An actuator opens a slide gate under a sludge hopper, but its rod runs well above the gate. Design the lever between them, 12 a year.

Datum: the rod's pin, 12 mm in diameter and horizontal, square to the stroke. The gate is stainless plate, and its top face is 279 mm below the pin. A stainless rib, 80 mm high and 6 mm thick, its top edge 74 mm above that face, runs along the stroke through slots in both ends of the hopper and keeps the gate from tipping; it passes the side of the lever's foot, to be welded to it. The rod pulls and pushes with up to 2,000 N over a 150 mm stroke. The gate can ride up or down a few millimetres in its guides, and none of that may load the rod sideways.

With the gate shut, the hopper's wall is 23 mm behind the pin; with it open, the actuator's body is 27 mm in front. Everything here is wet with sludge.

The lever is an upright bar welded to the gate and to the rib, which takes the moment that the plate alone could not: 2,000 N x 279 mm = 558 N m, or 87 MPa in the rib. The bar bends most at the rib's top edge, and that sizes it: 2,000 N x 205 mm = 410 N m. A bar 40 mm along the stroke and 20 mm thick sees 77 MPa. At 30 mm it would see 137 MPa, which leaves a factor of only 1.5 to 304's yield. The 40 mm also fits, with 3 mm to the hopper's wall and 7 mm to the actuator.

The pin runs in an upright slot, 12.2 mm wide and 24.2 mm long. It drives the gate with 0.2 mm of play but leaves it free to rise or drop 6 mm, so the gate's rise and fall puts no side load on the rod.

304 matches the gate for welding and stands the sludge. The bar is sawn to 305 mm, which leaves 14 mm above the slot, and the slot is milled.

The model, in FreeCAD:

```python
"""Gate arm."""

import FreeCAD as App
import Part
from FreeCAD import Vector


def flat(w, h):
    return {"w": w, "h": h}


GATE_T = 12
GATE_Z = 489
GATE_ARM = flat(40, 20)
GATE_PIN = (913, -196, 780)
GATE_EYE, GATE_SLOT = 12.2, 12  # the arm's upright slot keeps side load off the actuator's rod


def stock(section, start, end):
    """A length of a stock section."""
    w, h = section["w"], section["h"]
    return Part.makeBox(w, h, end - start, Vector(-w / 2, -h / 2, start))


def make_gate_arm():
    arm = stock(GATE_ARM, GATE_Z + GATE_T - GATE_PIN[2], 20 + GATE_SLOT / 2)
    r, c = GATE_EYE / 2, GATE_SLOT / 2
    y = -GATE_ARM["h"] / 2
    outline = Part.Wire([
        Part.Arc(Vector(r, y, c), Vector(0, y, c + r), Vector(-r, y, c)).toShape(),
        Part.LineSegment(Vector(-r, y, c), Vector(-r, y, -c)).toShape(),
        Part.Arc(Vector(-r, y, -c), Vector(0, y, -c - r), Vector(r, y, -c)).toShape(),
        Part.LineSegment(Vector(r, y, -c), Vector(r, y, c)).toShape(),
    ])
    slot = Part.Face(outline).extrude(Vector(0, GATE_ARM["h"], 0))
    return arm.cut(slot)


result = make_gate_arm()
Part.show(result)
```
